A small shaft used twice in a toy's clockwork: once under a star wheel with its pinion, once under the rocking pallet that brakes it.

- Datum: the inner face of the frame plate. The cover plate's inner face is 24.0 mm away; both plates are 0.46 mm thick, with bearing holes of 1.52 mm.
- The frame plate goes on last, over all the shafts at once, and has to find them.
- Star wheel, 0.61 mm thick, and pinion, 3.6 mm long, both with 2.0 mm bores. They are pressed on from the cover's end. The star's face lies 1.1 mm from the datum.
- The pallet, 1.52 mm thick with the same bore, lies with its face in the same plane.
- Load in running: under 1 N at the bearings, but the pallet swings to and fro 39 times a second.
- Friction here costs running time. 200,000 a year.

At 200,000 a year a stepped pin is best headed from wire, without chips. I choose C10C steel, headed in four stations and then knurled.

- **Pivots:** 1.4 mm, small because friction acts at their radius, with 0.12 mm of play in the holes. The frame's pivot reaches 1.8 mm from the plate's inner face and the cover's only 1.1. The extra length and a 0.4 mm point help the last plate to find every shaft.
- **Shoulder:** 3.0 mm across and 1.0 mm long. It sets the star's or pallet's face 1.1 mm from the frame and leaves 0.1 mm to the plate.
- **Seat:** knurled to 2.1 mm for 2.0 mm bores, and 4.21 mm long, exactly star plus pinion. The pallet uses only its first part, so one spindle serves both places.
- **Shank:** 1.9 mm, so that the pressed parts slide freely up to the seat.

The part in build123d (millimetres):

```python
"""Governor spindle. It lies along z and points to the frame plate, whose inner face (the datum) is at z = 8.7; the cover's is at z = -15.3.
The values named _Y count the other way: z = -y."""

from functools import cache
from build123d import *

FRAME_Y, COVER_Y = -8.7, 15.3  # the plates' inner faces
SHAKE = 0.1
FRAME_PIVOT_L, COVER_PIVOT_L, PIVOT_LEAD = 1.8, 1.1, 0.4  # the frame goes on last, over long, pointed pivots
SPINDLE_D, BORE_D, PIVOT_D, SHOULDER_D, SHOULDER_L = 1.9, 2, 1.4, 3, 1
PINION_L = 3.6
STAR_T = 0.61
STAR_Y = -7.6
KNURL = 0.1
SEAT_D = BORE_D + KNURL
SHAFT_START = -COVER_Y - COVER_PIVOT_L


def outline(points):
    """A closed outline through (x, y) or (x, y, corner radius)."""
    with BuildSketch() as sketch:
        Polygon(*[p[:2] for p in points], align=None)
        for x, y, radius in (p for p in points if len(p) == 3):
            fillet(sketch.vertices().sort_by_distance((x, y, 0))[0], radius)
    return sketch.sketch


def turned(points, mode=Mode.ADD):
    """A body of revolution about z through (radius, z)."""
    revolve(Plane.XZ * outline(points), Axis.Z, mode=mode)


def stepped(steps, start, lead=PIVOT_LEAD):
    """The outline of a shaft from (diameter, z at which it ends, chamfer there if any), with a lead-in at both ends."""
    points = []
    for diameter, end, *broken in steps:
        radius = diameter / 2
        points += [(radius, start), *([(radius, end - broken[0]), (radius - broken[0], end)] if broken else [(radius, end)])]
        start = end
    (r0, z0), (r1, z1) = points[0], points[-1]
    return [(0, z0), (r0 - lead, z0), (r0, z0 + lead), *points[1:-1], (r1, z1 - lead), (r1 - lead, z1), (0, z1)]


def spindle_steps(seat, shoulder):
    """Pivot, shank, knurled seat, shoulder, more shank if the frame is further off, and pivot."""
    end = -FRAME_Y - SHAKE
    shank = [(SPINDLE_D, end)] if end - shoulder > 2 * SHOULDER_L else []
    return [(PIVOT_D, SHAKE - COVER_Y), (SPINDLE_D, seat), (SEAT_D, shoulder), (SHOULDER_D, shoulder + SHOULDER_L if shank else end), *shank, (PIVOT_D, FRAME_PIVOT_L - FRAME_Y)]


GOVERNOR_SPINDLE = spindle_steps(-STAR_Y - STAR_T - PINION_L, -STAR_Y)


@cache
def make_governor_spindle():
    with BuildPart() as spindle:
        turned(stepped(GOVERNOR_SPINDLE, SHAFT_START))
    return spindle.part


result = make_governor_spindle()
```
